- Last gear of a toy robot's wheel drive, fixed on the wheel's axle.
- Datum: axle's axis; z = 0 at the inner bush's face, + toward the wheel.
- Driven by a nylon pinion: 12 teeth, module 0.4, 20 degrees, shifted out by 0.3, centres 10.4 mm apart, z = 4.3 to 6.7. Ratio 40:12.
- The larger wheel on that pinion's shaft turns at z = 2.5 to 4.3; its tips pass 2.92 mm from the axle's axis.
- Axle: straight knurl 3.06 mm mean diameter, from z = 1.3 to a collar 4 mm across at z = 6.05 to 6.85. The outer bush begins at z = 7.
- Axle and gear together need 0.15 mm of end play at each bush.
- Torque 20 mN m at most, 65 rpm, either way.
- Quiet, in a closed case with little grease.
- Needed: 40,000 a year.

Against a nylon pinion I choose acetal: unlike plastics wear less on each other, and it runs with little grease. The gear has 40 teeth, 1.8 mm wide. They are shifted in by 0.3, to match the pinion's shift and keep the 10.4 mm centres. At 20 mN m the tooth force is 20 / 8 = 2.5 N, about 10 N/mm² at the root, which acetal bears.

A hub carries the torque to the axle. Its 2.98 mm bore grips the knurl, and the gear is pressed home against the collar, which sinks into a recess in the gear's face. That fixes its place without a gauge. The hub runs on to 0.15 mm from the inner bush, so it also limits end play. It is 5 mm across, because the neighbouring gear's tips pass 2.92 mm from the axis.

Injection moulded, with the gate in a pocket 0.5 mm deep, so that its stub can't rub.

The part in CadQuery (millimetres):

```python
"""Output gear. Here the inner bush's face is at z = 1.5: take 1.5 off for heights from the brief's datum."""

import math
import cadquery as cq

DRAFT = 0.6
PLAY = 0.1  # round what only locates
LEAD_IN = 0.3
GRIP = 0.08  # on knurls and crush flats in plastic
MODULE, PRESSURE, SHIFT, BACKLASH = 0.4, 20, 0.3, 0.04
PINION_TEETH = 12
OUTPUT_TEETH = 40
PLATE_T = 1.3
CASE_FLOOR = 8.7
GEAR_W = 1.8
GEAR_PLANES = (1.7, 4, 6.4)
GEAR_GATE, GATE_POCKET = (4.4, 0), (3, 0.5)  # across and deep: it sinks the gate's vestige below the web
END_PLAY = 0.3
BUSH_PROUD = 0.2
KNURL_D = 3.06
COLLAR_D, COLLAR_T = 4, 0.8  # the output gear is pressed home against it, and it runs on the outer bush
COLLAR_TOP = CASE_FLOOR - BUSH_PROUD - END_PLAY / 2
COLLAR_Z = COLLAR_TOP - COLLAR_T
OUTPUT_HUB, OUTPUT_BORE = 5, KNURL_D - GRIP


def teeth(count, z):
    """An involute gear's outline with a tooth on +x. Pinions are shifted out, and wheels in by as much."""
    shift, pressure = SHIFT if count == PINION_TEETH else -SHIFT, math.radians(PRESSURE)
    pitch = MODULE * count / 2
    base, root, tip = pitch * math.cos(pressure), pitch + MODULE * (shift - 1.25), pitch + MODULE * (shift + 1)
    thick = MODULE * (math.pi / 2 + 2 * shift * math.tan(pressure)) - BACKLASH

    def flank(tooth, radius, side):
        roll = math.acos(min(base / radius, 1))
        half = thick / (2 * pitch) + math.tan(pressure) - pressure - math.tan(roll) + roll
        angle = tooth * 2 * math.pi / count + side * half
        return radius * math.cos(angle), radius * math.sin(angle)

    outline = cq.Workplane("XY", origin=(0, 0, z)).moveTo(*flank(0, root, -1))
    for k in range(count):
        if k > 0:
            outline = outline.lineTo(*flank(k, root, -1))
        outline = (
            outline.threePointArc(flank(k, pitch, -1), flank(k, tip, -1))
            .lineTo(*flank(k, tip, 1))
            .threePointArc(flank(k, pitch, 1), flank(k, root, 1))
        )
    return outline.close()


def gate_pocket(face):
    across, deep = GATE_POCKET
    floor = cq.Vector(*GEAR_GATE, face - deep)
    return cq.Workplane(obj=cq.Solid.makeCone((across - deep) / 2, across / 2, deep, floor))


low = PLATE_T + BUSH_PROUD + END_PLAY / 2
hub = (
    cq.Workplane("XY", origin=(0, 0, low))
    .circle(OUTPUT_HUB / 2)
    .extrude(GEAR_PLANES[2] - low, taper=-DRAFT)
)
bore = (
    cq.Workplane("XZ")
    .polyline(
        [
            (0, low),
            (OUTPUT_BORE / 2, low),
            (OUTPUT_BORE / 2, COLLAR_Z - LEAD_IN),
            ((OUTPUT_BORE + LEAD_IN) / 2, COLLAR_Z),
            (COLLAR_D / 2 + PLAY, COLLAR_Z),
            (COLLAR_D / 2 + PLAY, COLLAR_TOP),
            (0, COLLAR_TOP),
        ]
    )
    .close()
    .revolve(360, (0, 0), (0, 1))
)

result = (
    teeth(OUTPUT_TEETH, GEAR_PLANES[2])
    .extrude(GEAR_W)
    .union(hub)
    .cut(bore)
    .cut(gate_pocket(GEAR_PLANES[2] + GEAR_W))
)
```
